A lamp's remote has four push-buttons, and this one part provides them all. Datum: the circuit board's top face, at the middle of the row.

- Switches: four, 10 mm apart along x, 1.5 mm high, with 0.25 mm of travel.
- Case: its ceiling is 4.6 mm above the board and 1.8 mm thick, with a 7.4 mm hole over each switch.
- The board is 17 mm wide. Screw bosses leave 45 mm free along x.
- Keys must be felt above the case, move one at a time and return by themselves.
- The part is laid in loose and is held only by the closed case.
- Clean fingers, some make-up; dry rooms.

A year's need is 100,000 pieces.

Keys that return by themselves without springs call for an elastic sheet. I use silicone, which keeps its spring and wipes clean, pressed in a shut mould.

A mat 0.8 mm thick, 41 x 16 mm, lies against the case's ceiling. Two rails along its long edges stand on the board and fill the 4.6 mm gap, so the closed case holds the part without any fixing.

Each key is 7 mm in diameter, which leaves 0.2 mm all round in its hole, and rises 1 mm above the case. Its top edge is rounded by 0.8 mm. Under each key a stud ends 0.2 mm above the switch, so a key at rest does not press it. A press of about 0.45 mm closes the gap and works the switch.

Between the keys only the thin mat connects them, so a neighbour hardly moves.

The part in OpenSCAD (millimetres):

```openscad
// Keypad. Stands on the control board on two rails; a stud under each key reaches its switch.

$fn = 96;

WALL = 1.8;
PLAY = 0.2;
BOARD_T = 1;
REMOTE_H = 11;
CONTROL_W = 17;
CONTROL_Z = 3.6;
KEYS = 4;
KEY_PITCH = 10;
KEY_D = 7;
KEY_FILLET = 0.8;
SWITCH_H = 1.5;
MAT_T = 0.8;
KEY_ROOM = REMOTE_H - WALL - CONTROL_Z - BOARD_T;
EPS = 0.01;

length = KEYS * KEY_PITCH + 1;
stud_h = KEY_ROOM - SWITCH_H - PLAY;

module stud() {
    cylinder(r1 = 1.6, r2 = 2, h = stud_h);
}

module pad() {
    difference() {
        translate([-length / 2, -(CONTROL_W - 1) / 2, 0])
            cube([length, CONTROL_W - 1, KEY_ROOM]);
        translate([-length / 2 - EPS, -(CONTROL_W - 3.4) / 2, -EPS])
            cube([length + 2 * EPS, CONTROL_W - 3.4, KEY_ROOM - MAT_T + EPS]);
    }
}

module key(h) {
    rotate_extrude()
        hull() {
            square([KEY_D / 2, h - KEY_FILLET]);
            square([KEY_D / 2 - KEY_FILLET, h]);
            translate([KEY_D / 2 - KEY_FILLET, h - KEY_FILLET])
                circle(KEY_FILLET);
        }
}

union() {
    pad();
    for (i = [0 : KEYS - 1])
        translate([(i - (KEYS - 1) / 2) * KEY_PITCH, 0, 0]) {
            translate([0, 0, KEY_ROOM - EPS])
                key(WALL + 1 + EPS);
            translate([0, 0, KEY_ROOM - stud_h])
                stud();
        }
}
```
